When our 125 A, 690 V AC switch opens, an arc is drawn across a 7 mm gap at each break. We want two plates standing across every gap, 3 mm apart between centres, to split and cool it. That is 24 in a switch and 480,000 a year.

Measure outward from the slider's centre line, and to each side from the contacts' mid-plane. On every stroke a pair of contact bridges passes through the plate's place. The pair is 9.5 mm thick in all, centred on the mid-plane, and reaches 16.5 mm out.

Moulded grooves hold the plate, and a cover shuts it in. The back groove is 1.6 mm deep with its floor 25.1 mm out; it is 1.2 mm wide at its tight end, which is 22.2 mm from the cover. At that end a pad has a slot as well, from 8.5 to 11 mm off the mid-plane, which begins 14.4 mm out. Expect hot gas and some sparks.

Two plates turn one arc into three short ones in series, which are harder to sustain. They have to be steel: it is magnetic and draws the arc in, where brass or copper would not.

The plate is 22 x 10.5 mm and 1 mm thick, which slides into the 1.2 mm groove and leaves 2 mm of air between neighbours. A V-shaped notch lets the bridges through. It is 17 mm wide at its mouth and deepest on the mid-plane, so the arc is led outward, away from the contacts. The bridges' corners pass its edge with 2 mm to spare.

Beside the notch two legs remain, each 2.5 mm wide. One sits in the slot in the pad, which keeps the plate from leaning toward its neighbour. Both halves are alike, and the plate can go in either way round.

At 480,000 a year it is blanked from DC01 strip, tumbled and zinc plated against rust. The outer corners are rounded 0.6 mm.

CAD program (OpenSCAD, mm):

```openscad
// Arc plate.

$fn = 96;

ARC_T = 1;
ARC_HALF = 11;
ARC_LOW = 14.5;
ARC_HIGH = 25;

// Points of the arc of radius r that rounds corner p between its neighbours a and b.
function rounded(a, p, b, r) =
    let (
        u = (a - p) / norm(a - p),
        v = (b - p) / norm(b - p),
        h = acos(u * v) / 2,
        c = p + (u + v) / norm(u + v) * r / sin(h),
        s = p + u * r / tan(h) - c,
        start = atan2(s[1], s[0]),
        sweep = sign(u[1] * v[0] - u[0] * v[1]) * (180 - 2 * h),
        n = ceil($fn * abs(sweep) / 360)
    )
    [for (i = [0 : n]) c + r * [cos(start + sweep * i / n), sin(start + sweep * i / n)]];

function xy(c) = [c[0], c[1]];

// A polygon with rounded corners (x, y, r).
module outline(corners) {
    n = len(corners);
    polygon([
        for (i = [0 : n - 1])
            each rounded(xy(corners[(i + n - 1) % n]), xy(corners[i]),
                         xy(corners[(i + 1) % n]), corners[i][2])
    ]);
}

half = [[6, 18.6, 2], [8.5, ARC_LOW, 0.6], [ARC_HALF, ARC_LOW, 0.6], [ARC_HALF, ARC_HIGH, 0.6]];

linear_extrude(ARC_T)
    outline(concat(
        [[0, 21, 3]],
        half,
        [for (i = [len(half) - 1 : -1 : 0]) [-half[i][0], half[i][1], half[i][2]]]
    ));
```
